Design the shaft that turns either the hook or the bowl of a dough mixer; both places take the same piece, 4,000 a year in all. Datum is the outer end of its housing, positive inward. Bearings with 30 mm bores sit at 9 to 25 and 55 to 71 mm, with a loose spacer between their inner rings. A seal with a 40 mm lip runs at 0 to 8. A loose sleeve follows the second bearing up to 88, then hubs with 25 mm bores fill 88 to 133, driven by an 8 × 7 × 36 key and clamped by a washer and an M8 screw. The driven disc bolts on at −14 with three M8 on a 56 mm circle, and has a centring recess at least 25.1 mm wide and 4 mm deep. Worst loads: 650 N sideways at −216 in the hook's place, and 110 N m of torque in the bowl's. Flour and damp wiping at the outer end.

Bending peaks near the outer bearing. Where the shaft steps down to 30 mm, 650 N × 225 mm / 2,650 mm³ gives 55 MPa, and 110 N m twists the 25 mm end with about 36 MPa before the keyway's effect. Medium-carbon steel C45 suits both. But a sharp corner at that step can treble the bending stress, to about 165 MPa. So the step has a 0.8 mm fillet, which lowers the factor to about 2.3 and the peak to about 127 MPa, and still clears the bearing's 1 mm corner.

The outer flange is 80 mm across and 12 mm thick, with a 25 mm spigot 3 mm high that centres the disc. A forged blank brings the flange with it; from bar, most of an 80 mm round would become chips.

The 40 mm land does two jobs: the seal runs on it, and its end is the first bearing's shoulder. Land and bearing seats are ground, and the seats are 0.012 mm over 30 for a tight fit. The keyed end is 24.98 mm, so hubs slide on. It stops at 131, 2 mm short of the hubs, so the washer clamps them and not the shaft. Nickel plating protects the exposed flange.

The model, in OpenSCAD:

```openscad
// Spindle.

$fn = 192;

SPINDLE_D = 30;
SPINDLE_BEARING_W = 16;
// shaft seal 40 x 62 x 8; its land is also the bearing's shoulder
SEAL_D = 40;
SEAL_W = 8;
HOUSING_L = 80;
FLANGE_D = 80;
FLANGE_T = 12;
FLANGE_GAP = 2;
FLANGE_PCD = 56;
SPIGOT_D = 25;
SPIGOT_H = 3;
BEARING_Z = [SEAL_W + 1, HOUSING_L - SEAL_W - 1 - SPINDLE_BEARING_W];
SLEEVE_Z = BEARING_Z[1] + SPINDLE_BEARING_W;
SLEEVE_L = 17;
STACK_L = 45;
END_GAP = 2;
STACK_Z = SLEEVE_Z + SLEEVE_L;
FLANGE_FACE = -FLANGE_GAP - FLANGE_T;
SPINDLE_END = STACK_Z + STACK_L - END_GAP;
SHAFT_D = 25;
SHAFT_PLAY = 0.02;
END_TAP = 20;
BEARING_PRESS = 0.012;  // over the bearings' bore, since their inner rings turn with the spindle
SHAFT_FILLET = 0.8;  // at the first bearing's shoulder, where bending peaks; it clears the bearing's 1 mm corner
KEY_W = 8;
KEY_H = 7;
KEY_SUNK = 4;
KEY_LONG = 36;
KEY_FROM_END = 3;
SPINDLE_KEY_Z = SPINDLE_END - KEY_FROM_END - KEY_LONG / 2;
SCREW_D = 8;

KEYED_R = (SHAFT_D - SHAFT_PLAY) / 2;
SPINDLE_SEAT_R = (SPINDLE_D + BEARING_PRESS) / 2;

eps = 0.01;

// Points of an inner fillet, from the shoulder at z up to the shaft of radius r
function fillet(r, z, size, steps = 16) = [
    for (i = [0 : steps])
        let (a = 270 - 90 * i / steps)
            [r + size + size * cos(a), z + size + size * sin(a)]
];

// Half section (r, z), with its chamfers and the fillets at the flange and the first bearing
module spindle() {
    rotate_extrude()
        polygon(concat(
            [
                [0, FLANGE_FACE - SPIGOT_H],
                [SPIGOT_D / 2 - 0.8, FLANGE_FACE - SPIGOT_H],
                [SPIGOT_D / 2, FLANGE_FACE - SPIGOT_H + 0.8],
                [SPIGOT_D / 2, FLANGE_FACE],
                [FLANGE_D / 2 - 1, FLANGE_FACE],
                [FLANGE_D / 2, FLANGE_FACE + 1],
                [FLANGE_D / 2, -FLANGE_GAP - 0.5],
                [FLANGE_D / 2 - 0.5, -FLANGE_GAP]
            ],
            fillet(SEAL_D / 2, -FLANGE_GAP, 1.5),
            [
                [SEAL_D / 2, BEARING_Z[0] - 1],
                [SEAL_D / 2 - 1, BEARING_Z[0]]
            ],
            fillet(SPINDLE_SEAT_R, BEARING_Z[0], SHAFT_FILLET),
            [
                [SPINDLE_SEAT_R, STACK_Z - 3],
                [SPINDLE_SEAT_R - 1, STACK_Z - 2],
                [KEYED_R, STACK_Z - 2],
                [KEYED_R, SPINDLE_END - 1],
                [KEYED_R - 1, SPINDLE_END],
                [0, SPINDLE_END]
            ]
        ));
}

module keyway() {
    translate([SHAFT_D / 2 - KEY_SUNK, 0, SPINDLE_KEY_Z])
        rotate([90, 0, 90])
            linear_extrude(KEY_H)
                hull()
                    for (side = [-1, 1])
                        translate([0, side * (KEY_LONG - KEY_W) / 2])
                            circle(d = KEY_W);
}

// Tapped to a depth with the core drilled beyond
module end_tap() {
    core = 0.42 * SCREW_D;
    drilled = END_TAP + 4;
    translate([0, 0, SPINDLE_END])
        rotate_extrude()
            polygon([
                [0, eps],
                [0, -drilled - 0.3 * SCREW_D],
                [core, -drilled],
                [core, -END_TAP],
                [SCREW_D / 2, -END_TAP],
                [SCREW_D / 2, eps]
            ]);
}

module disc_screws() {
    for (i = [0 : 2])
        rotate([0, 0, 65 + i * 120])
            translate([FLANGE_PCD / 2, 0, FLANGE_FACE - eps])
                cylinder(d = SCREW_D, h = FLANGE_T + 2 * eps);
}

difference() {
    spindle();
    keyway();
    end_tap();
    disc_screws();
}
```
